With the cover of this 400 V tap-off box open, its supply jaws are still live. This part covers them, yet lets three blades on the cover swing in and out. Measure x towards the cable from the centres of the shut blades, y from the box's centre line, and z from the barrier tops on which the part lies.

- Contact block: open cells from x −8 to 42, y −39 to 39. Fixing posts at x 34.5, y ±20.
- Blades: 10 × 2 mm, at y −30, −10 and 10. Their arc sweeps from x −7 to 5.
- Jaws: under the blades, with tops 0.4 mm below z 0.
- Room: the next shield starts at x 44.9, and the shut fuse carrier comes down to z 5.

A 12 mm finger must touch nothing live. The box is sealed and stands in 40 °C. Yearly need: 20,000.

Fingers must stay out where blades go in, only 0.4 mm above live jaws. A flat plate of 55.5 × 83 × 2 mm covers all four lanes, with slots over the three that have jaws. It is injection moulded in flame-retardant polycarbonate (PC V0), a tough insulator; the plate holds no hot copper.

Each slot is 3.4 mm wide, which gives a 2 mm blade 0.7 mm on each side and is far too narrow for a finger. It is 14.8 mm long, because the blade drifts as it swings and needs 12 mm. For the same reason its centre lies at x −1.5.

A collar round each slot stands 2.5 mm above the plate. It puts the slot's mouth 4.9 mm from the jaw, where the bare plate would give 2.4 mm. The collar's top opens into a funnel 4.6 mm wide that guides the blade in. At 4.5 mm in all, it passes under the fuse carrier with 0.5 mm to spare.

CAD program (build123d, mm):

```python
"""Supply shield. The centres of the shut blades, x 0 in the brief, lie at x 23 here; y and z are the brief's."""

from build123d import *

LENGTH = 180
WIDTH = 94
WALL, RIB, DRAFT, RIB_DRAFT = 2.5, 2, 1, 0.6
PLAY = 0.25
PITCH = 20
LANES = [(i - 1.5) * PITCH for i in range(4)]
PHASES = LANES[:3]
BAR_W = 10
BAR_T = 2
FUSE_X = 55
BLADE_OFF = 32
SUPPLY_X, LOAD_X = FUSE_X - BLADE_OFF, FUSE_X + BLADE_OFF
BLOCK_W = 83
BLOCK_Z = 11
SHIELD_Z = (38, 49.5)
CELL_X = (14, 65.5, 119)  # end wall, dividing wall and open end of the lanes
SHIELD_SCREW_X = (57.5, 115.7)
TERMINAL_X, TERMINAL, TUNNEL, TUNNEL_Z, MOUTH = 106, (12, 14, 25), (10.4, 12.5), 3.5, 11
KEY_HOLE = 5.2
BLOCK_TOP = BLOCK_Z + RIB
TUNNEL_TOP = TUNNEL_Z + TUNNEL[1]
STEP_X = TERMINAL_X - TERMINAL[0] / 2 - 1
SHIELD_SCREWS = [[(x, -PITCH), (x, PITCH)] for x in SHIELD_SCREW_X]
SHIELD_STEP = [(STEP_X - 0.8, 0), (STEP_X - 0.2, SHIELD_Z[1] - SHIELD_Z[0])]
CLEAR = 3.9
CUT = Mode.SUBTRACT


def level(z):
    return Plane.XY.offset(z)


def oblong(x0, x1, width, radius):
    with BuildSketch() as outline:
        with Locations(((x0 + x1) / 2, 0)):
            RectangleRounded(x1 - x0, width, radius)
    return outline.sketch


def drafted(outline, z0, z1, draft=DRAFT, edge=0):
    """An outline at z0 that narrows towards z1, where its edge may be rounded."""
    with BuildPart() as part:
        with BuildSketch(level(z0)):
            add(outline)
        extrude(amount=abs(z1 - z0), taper=draft)
        if edge:
            fillet(part.edges().group_by(Axis.Z)[-1], edge)
        if z1 < z0:
            mirror(about=level(z0), mode=Mode.REPLACE)
    return part.part


def posts(places, size, z0, z1, draft=RIB_DRAFT):
    """Bosses, ribs, holes and cores: round (a diameter) or square (length, width), narrowing from z0 to z1."""
    with BuildSketch() as outline:
        with Locations(*places):
            Rectangle(*size) if isinstance(size, tuple) else Circle(size / 2)
    return drafted(outline.sketch, z0, z1, draft)


def across(*points, width=2 * WIDTH):
    """A profile in x and z, drawn across the box."""
    with BuildPart() as part:
        with BuildSketch(Plane.XZ):
            Polygon(*points, align=None)
        extrude(amount=width / 2, both=True)
    return part.part


side = 0

# The slotted plate over the supply jaws (side 0), or over the load jaws, stepping up over the terminals (side 1)
start, end = ((CELL_X[0] - RIB, CELL_X[1] + RIB), (CELL_X[1] + RIB + 0.4, CELL_X[2] + 1.5))[side]
slots, mouth = [((SUPPLY_X, LOAD_X)[side] - 1.5, y) for y in PHASES], RIB + WALL
(foot, _), (knee, rise) = SHIELD_STEP
with BuildPart() as shield:
    add(drafted(oblong(start, end, BLOCK_W, 1), 0, rise + RIB))
    add(across((0, 0), *SHIELD_STEP, (LENGTH, rise), (LENGTH, rise + RIB), (knee - RIB, rise + RIB), (foot - RIB, RIB), (0, RIB)), mode=Mode.INTERSECT)
    # Funnels for the blades stand on collars, which keep a finger off the jaws
    add(posts(slots, (BAR_W + 8.5, BAR_T + 6), 0, mouth))
    add(posts(slots, (BAR_W + 6, BAR_T + 2.6), mouth, mouth - RIB, 20), mode=CUT)
    add(posts(slots, (BAR_W + 4.8, BAR_T + 1.4), 0, mouth), mode=CUT)
    add(posts(SHIELD_SCREWS[side], CLEAR, 0, rise + RIB, 0), mode=CUT)
    if side:
        # Key holes, narrower than the terminal screws that they keep in, and baffles over the lanes' mouths
        keys = [(TERMINAL_X, y) for y in LANES]
        add(posts(keys, KEY_HOLE + 2 * RIB, rise, rise + mouth))
        add(posts(keys, KEY_HOLE, rise + mouth, rise), mode=CUT)
        add(posts([(CELL_X[2] - RIB / 2, y) for y in LANES], (RIB, MOUTH - PLAY), rise, BLOCK_TOP + TUNNEL_TOP - SHIELD_Z[0]))

result = shield.part
```
